Right half of the housing round a prosthetic thumb's base. Datum: bending axis, x from the middle, z along the thumb, y toward the nail.
- Gear case inside: 10 mm wide, with an M2 thread at y 0, z 10.3 for an M2 x 6 cap screw.
- A tongue of the thumb's outer part, 1.6 thick, lies on the case there and is clamped too.
- Fork arm: x 5.1 to 6.6, 4.6 mm radius at the axis, swinging through 60 degrees. A screw on the axis, with a 3 mm head on a 6 mm washer, reaches x 8.7. A 1.5 mm key must undo it 1.75 mm outward, and the washer must stay in.
- Motor: 10 mm across at y -9.3, from z 13.
- The motor's lead, a ribbon 4.2 by 0.7 mm, comes down on the nail side, round the gear case and out between the fork's arms.
- The outer part begins at z 24.8, 21.6 wide, y -17 to 5.5, and slips over this one by 10 mm. Its seat on the gear case's spine fills it from y -6.5 toward the nail, and reaches down to z 15 within x 6.6.
- The palm leaves a hollow of 18 mm radius round the axis.
- Handled, dry; 100 a year.

Nearly every face inside follows a neighbour: case, fork, motor, lead, tongue and seat. Printed PA12 gives all of that without a mould, and paint covers the grain.

Outside, a drum of 14 mm radius surrounds the gear case. Its centre is set off by 3.2 mm, so it reaches 17.2 mm from the axis, inside the palm's hollow. It is 10 mm deep from the middle with well-rounded edges, and blends into the thumb's root.

The M2 screw's head seats at x 8. It clamps 1.4 mm of shell and the tongue against the case, and 3 mm of thread remains in the metal.

Over the axis screw a pocket ends at x 8.8, with a 3.3 mm hole beyond: key and head pass, the washer can't. The fork's slot runs to x 6.9, 0.3 mm clear.

At the top a neck stands in by 1.55 mm for the outer part. It ends at y -6.75, 0.25 mm short of the seat. The seam face stops 0.15 mm short of the middle, so that the halves never bind.

The model, in FreeCAD:

```python
"""Thumb shell right."""

import math
import FreeCAD as App
import Part
from FreeCAD import Vector


class Drive:
    """A worm drive. The wheel turns about x, on a square shaft; the worm stands along z at y = -centres, with its motor below it."""

    def __init__(self, centres, hub_half, nut_z, motor):
        self.centres = centres
        self.hub_half = hub_half
        self.nut_z = nut_z  # start of the thread, mouth of the case, end of the bearing
        self.motor = motor  # diameter, length, height of its face


DIGIT = Drive(centres=9.3, hub_half=5.1, nut_z=(-6.8, -11.5, -8.5), motor=(10, 44, -13))
CASE_W = 10
CASE_FRONT = -14.3
TAIL_Y = (-3.9, 3)
PLATE_T = 1.5
COVER_PLAY = 0.25
CASE_R, THUMB_CASE_TOP = 9.5, 6.2
CLEVIS_ARM_R = 4.6
THUMB_SCREW_Z, THUMB_SCREW_SEAT, EAR_R = 10.3, 8, 2.8
TONGUE_T = 1.6
TONGUE_Y = (-5, 2.5)
TONGUE_END = 7.3
DRUM_AT, DRUM_R, DRUM_W, DRUM_EDGE = (2, 2.5), 14, 20, 7
THUMB_SEAM = 24.5
THUMB_NECK = 10
THUMB_GAP = 0.3
NECK_WALL = 1.3
THUMB_SCREW_HOLE, THUMB_COUNTERBORE, THUMB_KEY_HOLE = 2.3, 4.1, 3.3
HEAD_ROOM_D = 6.4
HEAD_ROOM_X = 8.8
THUMB_LEAD_W = 4.6
SPINE_Y, SPINE_END = (TAIL_Y[0], 0.6), 36  # the gear case's spine carries the thumb's tip
SPINE_SEAT_Y = -6.5
THUMB_ROWS = ((-7.8, -6, 6, -11.5, -2, 3), (-7, -8.3, 8.3, -13.6, 0, 3), (-4, -9.6, 9.6, -15.4, 2, 3.2), (3, -10.4, 10.4, -16.3, 4, 3.2), (12, -10.8, 10.8, -16.7, 5.2, 2.9),
              (THUMB_SEAM, -10.8, 10.8, -17, 5.5, 2.6))
THUMB_TIP_ROWS = ((THUMB_SEAM + 0.3, -10.8, 10.8, -17, 5.5, 2.6), (39, -10.4, 10.4, -16.8, 3.7, 2.6), (54, -10.2, 10.2, -16.7, 2.2, 2.6), (63, -10.2, 10.2, -16, 1.7, 2.6),
                  (69, -10, 10, -14.7, 1, 2.5), (73.5, -8.8, 8.8, -12.9, -2.4, 2.4), (76.8, -6.2, 6.2, -11.3, -5.8, 2.2), (78.3, -2, 2, -9.6, -8.2, 2))


def polar(r, angle):
    return r * math.cos(math.radians(angle)), r * math.sin(math.radians(angle))


def outline(points, half_width):
    """A polygon across the hinge axes, given in y and z, extruded to both sides of the middle."""
    wire = Part.makePolygon([Vector(-half_width, y, z) for y, z in [*points, points[0]]])
    return Part.Face(wire).extrude(Vector(2 * half_width, 0, 0))


def rod(at, way, d, length):
    """A cylinder from a point along a direction: a hole or a boss."""
    return Part.makeCylinder(d / 2, length, Vector(*at), Vector(*way))


def block(x, y, z):
    """A box between two values on each axis."""
    return Part.makeBox(abs(x[1] - x[0]), abs(y[1] - y[0]), abs(z[1] - z[0]), Vector(min(x), min(y), min(z)))


def eased(rows):
    """Rows on curves that pass through the given ones and never overshoot: gives the row at any share of their run."""
    steps = [math.hypot(b[0] - a[0], max(abs(v - u) for u, v in zip(a[1:], b[1:]))) for a, b in zip(rows, rows[1:])]
    rates = [[(v - u) / h for u, v in zip(a, b)] for a, b, h in zip(rows, rows[1:], steps)]
    slopes = [rates[0], *([2 * p * q / (p + q) if p * q > 0 else 0 for p, q in zip(a, b)] for a, b in zip(rates, rates[1:])), rates[-1]]

    def row(share):
        s, k = share * sum(steps), 0
        while k < len(steps) - 1 and s > steps[k]:
            s, k = s - steps[k], k + 1
        t, h = s / steps[k], steps[k]
        return [(1 + 2 * t) * (1 - t) ** 2 * a + t * (1 - t) ** 2 * h * p + t * t * (3 - 2 * t) * b + t * t * (t - 1) * h * q
                for a, b, p, q in zip(rows[k], rows[k + 1], slopes[k], slopes[k + 1])]

    return row


def even(rows, count):
    return [eased(rows)(k / (count - 1)) for k in range(count)]


def row_at(rows, z):
    """The eased row at that place along the link."""
    row, low, high = eased(rows), 0, 1
    for _ in range(30):
        low, high = ((low + high) / 2, high) if row((low + high) / 2)[0] < z else (low, (low + high) / 2)
    return [z, *row(low)[1:]]


def ring(row, count=24, grow=0):
    """Points round one section: a superellipse."""
    z, x0, x1, y0, y1, fullness = row
    points = []
    for k in range(count):
        u, v = polar(1, 75 + 360 * k / count)
        reach = (abs(u) ** fullness + abs(v) ** fullness) ** (-1 / fullness)
        x, y = (x0 + x1) / 2 + ((x1 - x0) / 2 + grow) * u * reach, (y0 + y1) / 2 + ((y1 - y0) / 2 + grow) * v * reach
        points.append(Vector(x, y, z))
    return points


def skin(rings):
    """One smooth solid through rings of points."""
    wires = []
    for r in rings:
        curve = Part.BSplineCurve()
        curve.interpolate(Points=r, PeriodicFlag=True, Parameters=[float(k) for k in range(len(r) + 1)])
        wires.append(Part.Wire([curve.toShape()]))
    return Part.makeLoft(wires, True, False, False, 8)


def limb(rows, count=20, grow=0):
    return skin([ring(row, grow=grow) for row in even(rows, count)])


KNUCKLE_STACK = 2 * (DIGIT.hub_half + PLATE_T)


def thumb_case(grow=0):
    """The thumb's gear case with its motor below, as in Drive; thumb_base turns it over. The spine lies beside the motor."""
    bottom, front, top = DIGIT.nut_z[1] - grow, CASE_FRONT - grow, THUMB_CASE_TOP + grow
    near, far, end = SPINE_Y[0] - grow, SPINE_Y[1] + grow, -SPINE_END - grow
    case = rod((-CASE_W / 2, 0, 0), (1, 0, 0), 2 * (CASE_R + grow), CASE_W)
    body = outline([(front, bottom), (near, bottom), (near, end), (far, end), (far, top), (front + 2, top), (front, top - 3)], CASE_W / 2)
    ear = rod((-CASE_W / 2, 0, -THUMB_SCREW_Z), (1, 0, 0), 2 * (EAR_R + grow), CASE_W)
    return case.multiFuse([body, ear]).removeSplitter()


NECK_ROW = THUMB_ROWS[-1][1:]
TONGUES_X = (-CASE_W / 2 - TONGUE_T, CASE_W / 2 + TONGUE_T)


def thumb_base():
    """Both halves of the thumb's base: a drum round the gear case, and the root of the thumb."""
    drum = rod((-DRUM_W / 2, *DRUM_AT), (1, 0, 0), 2 * DRUM_R, DRUM_W)
    drum = drum.makeFillet(DRUM_EDGE, [e for e in drum.Edges if isinstance(e.Curve, Part.Circle)])
    drum.rotate(Vector(0, *DRUM_AT), Vector(1, 0, 0), 90)  # its seam lies inside the root
    neck = limb(((THUMB_SEAM - 2, *NECK_ROW), (THUMB_SEAM + THUMB_NECK, *row_at(THUMB_TIP_ROWS, THUMB_SEAM + THUMB_NECK)[1:])), 2, grow=-NECK_WALL - COVER_PLAY)
    base = limb(THUMB_ROWS).multiFuse([drum, neck])

    # gear case and cable way
    room = [thumb_case(0.2).mirror(Vector(0, 0, 0), Vector(0, 0, 1)),
            rod((-CASE_W / 2, *DRUM_AT), (1, 0, 0), 2 * (DRUM_R - 2.5), CASE_W)]
    # sweep of the clevis
    sweep = KNUCKLE_STACK / 2 + 0.3
    room += [rod((sweep, 0, 0), (-1, 0, 0), 2 * (CLEVIS_ARM_R + 0.5), 2 * sweep),
             outline([polar(CLEVIS_ARM_R + 0.5, 140), polar(22, 211), polar(30, 260), polar(22, 311), polar(CLEVIS_ARM_R + 0.5, 25)], sweep)]
    # way of the motor's lead
    room.append(outline([(-6, 10), (6.5, 10), (6.5, 11.5), (0, 21), (0, 40), (-6, 40)], THUMB_LEAD_W / 2))
    room.append(rod((0, -DIGIT.centres, 40), (0, 0, -1), DIGIT.motor[0] + 0.6, 30))
    for way in (-1, 1):  # channels for the tip's tongues
        across = (way * (CASE_W / 2 - COVER_PLAY), way * (CASE_W / 2 + TONGUE_T))
        room.append(block(across, (TONGUE_Y[0] - COVER_PLAY, TONGUE_Y[1] + COVER_PLAY), (TONGUE_END - 0.5, THUMB_SEAM)))
    room += [block(TONGUES_X, (SPINE_SEAT_Y - COVER_PLAY, TONGUE_Y[1] + COVER_PLAY), (-DIGIT.nut_z[1], THUMB_SEAM)),
             block((-DRUM_W, DRUM_W), (SPINE_SEAT_Y - COVER_PLAY, 10), (THUMB_SEAM, 40))]  # room for the tip's seat
    room.append(rod((-HEAD_ROOM_X, 0, 0), (1, 0, 0), HEAD_ROOM_D, 2 * HEAD_ROOM_X))
    room += [rod((-DRUM_W, 0, z), (1, 0, 0), d, 2 * DRUM_W) for z, d in ((0, THUMB_KEY_HOLE), (THUMB_SCREW_Z, THUMB_SCREW_HOLE))]
    room += [rod((way * THUMB_SCREW_SEAT, 0, THUMB_SCREW_Z), (way, 0, 0), THUMB_COUNTERBORE, 10) for way in (-1, 1)]
    return base.cut(room[0].multiFuse(room[1:]).removeSplitter()).removeSplitter()


half = thumb_base().common(block((THUMB_GAP / 2, 30), (-40, 40), (-40, 60)))

result = half
Part.show(result)
```
